- Holds a small bearing in the middle of a robot joint's circuit board, so that an encoder ring runs true to sensors on the board. Also anchors the wires that enter the hollow shaft there.
- Datum: the board's underside and centre. Board 1.6 thick, with a Ø23.4 centre hole and a Ø1.9 hole 17.2 mm out, in the direction from which the wires come. The holder goes in from above and is glued to the board.
- Bearing 15 × 21 × 4, from 0.7 below the datum to 3.3 above. Only its outer ring may be touched; it is pushed in from below.
- Wires: three in a row 6.6 wide, held by a 2.5 mm cable tie, then bending down into a Ø12 tube.
- Light loads, about 70 °C, next to live electronics.
- 4,500 a year.

Seat, spigot, anchor and wire guide in one small piece, 4,500 times a year, call for a moulding. PBT with 30% glass keeps its size in the warmth, insulates, and the V0 grade suits the electronics.

A Ø23.3 spigot centres it in the board. Spigot and peg both have 0.1 mm of play, so glue holds it down against a pull on the wires. The bearing presses into a Ø20.96 seat and stops on a shoulder 0.5 mm wide; above that a 0.3 mm relief keeps the plastic off the inner ring. The opening flares upward from Ø15, so the wires bend over a sloped edge.

A saddle 6.6 mm wide and 1.6 mm thick reaches out to 19 mm from the centre. Its Ø1.8 peg enters the board's second hole and stops the holder turning. Between barrel and peg 3.4 mm stays open for the tie. The barrel's outer wall has 0.1 mm of draft from the flat top, where the mould parts. Saddle, peg, spigot and seat are straight; at 4 mm high or less they still leave a polished mould.

The part in CadQuery (millimetres):

```python
"""Large bearing holder. Sits in the drive board and centres the output encoder's ring on its readers. The harness is tied down on its saddle."""

import math
import cadquery as cq

EDGE = 0.3  # broken edge
TUBE_BEARING_W, TUBE_BEARING_DROP = 4, 0.7  # the drop is below the board
HOLDER_H, HOLDER_WALL, HOLDER_PLAY, HOLDER_GRIP = 5, 2, 0.1, 0.04
SADDLE_L = 6.5
SADDLE_T = 1.6
PEG_D = 1.8
PEG_OUT = 4.7
DRAFT = 0.1  # over a moulded wall's height
BOARD_T = 1.6
ROW_W = 6.6

tube_id, tube_bearing_od = 12, 21
holder_r = tube_bearing_od / 2 + HOLDER_WALL
board_hole = tube_bearing_od + 2.4


def chamfered(points):
    """Corners (r, z) of an outline; a third number breaks that corner by so much."""
    out = []
    for k, (r, z, *size) in enumerate(points):
        for other in (points[k - 1], points[(k + 1) % len(points)]) if size else ():
            share = size[0] / math.dist((r, z), other[:2])
            out.append((r + (other[0] - r) * share, z + (other[1] - z) * share))
        if not size:
            out.append((r, z))
    return out


def bearing_holder_outline():
    way, seat, spigot = tube_id / 2 + 1.5, (tube_bearing_od - HOLDER_GRIP) / 2, (board_hole - HOLDER_PLAY) / 2
    low, shoulder = -TUBE_BEARING_DROP, TUBE_BEARING_W - TUBE_BEARING_DROP
    return [(way + 2, HOLDER_H), (way, HOLDER_H - 0.8), (way, shoulder + 0.3), (seat - 0.5, shoulder + 0.3), (seat - 0.5, shoulder), (seat, shoulder),
            (seat, low, EDGE), (spigot, low, EDGE), (spigot, BOARD_T), (holder_r - DRAFT, BOARD_T), (holder_r, HOLDER_H)]


saddle = (
    cq.Workplane("XY", origin=(0, 0, HOLDER_H - SADDLE_T))
    .box(holder_r + SADDLE_L, ROW_W, SADDLE_T, centered=(False, True, False))
    .edges("|Z and >X")
    .fillet(3)
    .cut(cq.Workplane("XY").circle(holder_r - 1).extrude(2 * HOLDER_H))
)

ring = (
    cq.Workplane("XZ")
    .polyline(chamfered(bearing_holder_outline()))
    .close()
    .revolve(360, (0, 0, 0), (0, 1, 0))
)

peg_plane = cq.Workplane("XY", origin=(holder_r + PEG_OUT, 0, BOARD_T))
post = peg_plane.circle(PEG_D / 2 + 0.4).extrude(HOLDER_H - SADDLE_T - BOARD_T)
peg = peg_plane.circle(PEG_D / 2).extrude(-BOARD_T)

holder = saddle.union(ring).union(post).union(peg)

result = holder
```
